On the battery hatch of a toy spider lies a raised trim strip that carries the body's left ridge across the hatch. Please design it. Measures are mm: x from the tail, y to the left of the middle, z from the floor.

The hatch's top is an arc through (x, z) 27.5, 79; 55, 82; 83, 78.5, then straight to 97, 64.5. It is 1 thick and has three holes of 2.55 at x 36, 57 and 78, y 21.4. The strip's outside must meet the shell's ridge at y 20, an arc through 27, 84.8; 55, 87.7; 83.8, 84, then straight to 96.4, 71.2 and on toward 100, 68. From the ridge it falls outward to the eave at y 31, whose arc peaks at z 82.6, and inward to the line of the hatch's top at y 16. It may use y 16.5 to 27.3; a border on the hatch, 0.6 high, ends at y 16.4 from x 36.5 to 76. It may start at x 27.9. The hatch swings up about hooks at its rear, so the room's front end leans forward, from x 95.6 at the hatch's top to 97.1 at the ridge.

It is the highest point of the toy, so a child's 50 N lean can land on it. It must not come off. 200,000 a year.

The outside is settled by the ridge that it continues, so my choices lie underneath. A solid strip would be up to about 6 mm thick, heavy and prone to sink marks. I mould it in ABS and core it from below to walls of about 1 mm, up to 1.5 on the outer side, with closed ends. The rear end is about 1.5 thick. The front end leans forward while the core draws straight down, so it grows from 1.3 at its foot to 2.5 under the ridge. There, and over the solid pegs, the outside may sink a little, which the first mouldings must show. The edges stand on the hatch all round, so a push on the ridge goes down through the walls.

The inner edge stands at y 16.5. Three 2.4 mm pegs grow from the roof and end flush with the hatch's underside, so nothing sticks out toward the cells. They have 0.15 mm of play in the holes for cement, and they place the strip while it sets.

The mould parts round the upper edge. The gate goes on the low inner edge at x 80, where it leaves the ridge clean and its stub clears the hatch's border. The outside of the outer wall leans outward by 1 degree going up. An inside parallel to it would catch the core by about 0.03 mm, so the inside leans 0.6 degrees the other way, like the core's ends. That makes this wall 1.0 thick at the front and up to 1.5 in the middle. How well the cement holds must be tested by pulling.

The model, in build123d:

```python
"""Left strip."""

import math
from functools import cache
from build123d import *

WALL = 1
DRAFT = 1  # degrees
CORNER_R = WALL / 2
GAP = 0.15  # between mouldings that meet
PEG_D = 2.4
SEAM_Z = 28.5
SPINE_HALF = 29.6
TROUGH_Y, RIDGE_Y, EAVE_Y = 16, 20, 31
TROUGH = [(3.2, 24), (5.4, 44), (12, 62.5), (18.5, 71.5), (27.5, 79), (55, 82), (83, 78.5), (97, 64.5), (101.5, 57), (114, 56), (124, 55)]
RIDGE = [(-0.1, 24), (1.2, 43), (4.2, 60), (13, 74.5), (27, 84.8), (55, 87.7), (83.8, 84), (96.4, 71.2), (100, 68), (113, 62.5), (124, 51)]
EAVE = [(6.3, 24), (7.5, 42), (10.4, 57.5), (18, 70.5), (29, 80), (55, 82.6), (81.5, 78.6), (95.2, 64.6), (98.5, 60.5),
        (112, 56), (124, 42)]
HATCH_X0, HATCH_X1, HATCH_HALF = 28, 96, 27.2
STRIP_PEG_X, STRIP_PEG_Y = (36, 57, 78), 21.4


def both(points):
    """The corners and their mirror images on the other side."""
    return [*points, *[(p[0], -p[1], *p[2:]) for p in reversed(points) if p[1]]]


def facet(corners, inside):
    """The plane through three corners, facing away from a point inside."""
    a, b, c = map(Vector, corners)
    normal = (b - a).cross(c - a)
    return Plane(a, z_dir=normal if normal.dot(a - Vector(inside)) > 0 else -normal)


def walls(plan, z, lean=DRAFT, back=0):
    """The planes round a convex plan at height z. They lean inward going up, or going down if lean is negative."""
    middle = Vector(sum(p[0] for p in plan) / len(plan), sum(p[1] for p in plan) / len(plan), z)
    planes = []
    for a, b in zip(plan, plan[1:] + plan[:1]):
        out = facet([(*a, z), (*b, z), (*a, z + 1)], middle).z_dir
        planes.append(Plane(Vector(*a, z) - out * back, z_dir=out + Vector(0, 0, math.tan(math.radians(lean)))))
    return planes


def level(z, way=1):
    return Plane((0, 0, z), z_dir=(0, 0, way))


def chiselled(planes, inset=0, stock=None):
    """What is left of a block, or of the stock, behind all the planes, each moved in by inset."""
    body = stock or Solid.make_box(600, 600, 300, Plane((-200, -300, -100)))
    for plane in planes:
        body = body.split(plane.offset(-inset), Keep.BOTTOM)
    return body


def gem(corners, inset=0):
    """A faceted body through its corners."""
    with BuildPart() as body:
        ConvexPolyhedron(corners)
    return chiselled([Plane(f.center(), z_dir=f.normal_at()) for f in body.faces()], inset) if inset else body.part.solid()


def cone(x, y, z0, z1, d, draft=0.6):
    """A round post or hole of diameter d at z0 that narrows toward z1, or widens if draft is negative."""
    tip = d - 2 * abs(z1 - z0) * math.tan(math.radians(draft))
    plane = Plane((x, y, z0), z_dir=(0, 0, z1 - z0), x_dir=(1, 0, 0))
    return Solid.make_cone(d / 2, tip / 2, abs(z1 - z0), plane) if draft else Solid.make_cylinder(d / 2, abs(z1 - z0), plane)


def brick(x0, x1, y0, y1, z0, z1, draft=0.0):
    """A block of these sizes at z0 that narrows toward z1 by its draft."""
    (x0, x1), (y0, y1), e = sorted((x0, x1)), sorted((y0, y1)), abs(z1 - z0) * math.tan(math.radians(draft))
    return gem([(x, y, z) for z, k in ((z0, 0), (z1, e)) for x in (x0 + k, x1 - k) for y in (y0 + k, y1 - k)])


def outline(points, arcs=()):
    """A flat face through the points; those whose numbers are in arcs lie in the middle of an arc."""
    if sum(p[0] * q[1] - q[0] * p[1] for p, q in zip(points, [*points[1:], points[0]])) < 0:
        points, arcs = [points[0], *points[:0:-1]], [len(points) - k for k in arcs]
    ring, edges = [*points, points[0]], []
    for k in range(len(points)):
        if k in arcs:
            edges.append(Edge.make_three_point_arc(*ring[k - 1:k + 2]))
        elif k + 1 not in arcs:
            edges.append(Edge.make_line(ring[k], ring[k + 1]))
    return Face(Wire(edges))


def across(face, y0, y1):
    """A side outline (x, z) drawn out from y0 to y1."""
    return Solid.extrude(Plane.XZ.offset(-y0) * face, (0, y1 - y0, 0))


def shrunk(face, by):
    return Face(face.outer_wire().offset_2d(-by, Kind.INTERSECTION)) if by else face


def corners_of(body, way=1, least=45):
    """The edges at which a body's faces turn by more than least degrees: its inside corners, or with way -1 its outside ones."""
    normals, found = {}, ShapeList()
    for side in body.faces():
        for edge in side.edges():
            normal = side.normal_at(edge @ 0.5)
            if edge in normals and way * normals[edge].cross(normal).dot(edge % 0.5) > 0 and normals[edge].get_angle(normal) > least:
                found.append(edge)
            normals[edge] = normal
    return found


def back_line(points, inset=0):
    return shrunk(outline([*points, (points[-1][0], 10), (points[0][0], 10)], (1, 3, 5)), inset)


@cache
def trough(inset=0):
    return across(back_line(TROUGH, inset), -40, 40)


@cache
def spine(inset=0):
    """The middle of the abdomen and the waist: a trough between two ridges."""
    rows = [(TROUGH_Y + 0.6 * inset, TROUGH, inset), (RIDGE_Y + 0.4 * inset, RIDGE, 1.25 * inset), (EAVE_Y, EAVE, 1.1 * inset)]
    rows = [(-y, line, e) for y, line, e in rows[::-1]] + rows
    body = Solid.make_loft([Plane.XZ.offset(-y) * back_line(line, e).outer_wire() for y, line, e in rows], ruled=True)
    body = chiselled(walls(both([(-20, SPINE_HALF), (150, SPINE_HALF)]), SEAM_Z, 0.8), inset, body)
    ridges = corners_of(body, -1).filter_by(Plane.XZ).filter_by(lambda e: TROUGH_Y + WALL < abs(e.center().Y) < RIDGE_Y + WALL)
    return body.fillet(CORNER_R, ridges) if inset == WALL else body


def hatch_pocket(inset=0):
    plan = both([(HATCH_X0 - GAP, HATCH_HALF + GAP), (HATCH_X1 + GAP, HATCH_HALF + GAP)])
    front = Plane((HATCH_X1 + GAP, 0, 67), z_dir=(1, 0, -0.32))  # leans, so that the hatch can swing up about its hooks
    return chiselled([*[wall for wall in walls(plan, 78, -DRAFT) if wall.z_dir.X < 0.9], front, level(50, -1), level(100)], inset)


def strip_pegs(d, top):
    return [cone(x, STRIP_PEG_Y, 70, top, d, 0) for x in STRIP_PEG_X]


def strip_body(inset=0):
    inner = Plane((0, TROUGH_Y + 0.5, 82), z_dir=(0, -1, 0))
    return chiselled([inner], inset, spine(inset) & hatch_pocket(GAP + inset))


with BuildPart() as strip:
    add(strip_body())
    # The core's ends and outer side lean inward going up, so that it draws down
    add(strip_body(WALL) & brick(HATCH_X0 + 1.2, HATCH_X1 - 1.3, 0, HATCH_HALF - 1.15, 60, 90, 0.6), mode=Mode.SUBTRACT)
    add(trough(), mode=Mode.SUBTRACT)
    for peg in strip_pegs(PEG_D, 90):
        add((peg & spine(0.6)) - trough(WALL))

result = strip.part
```
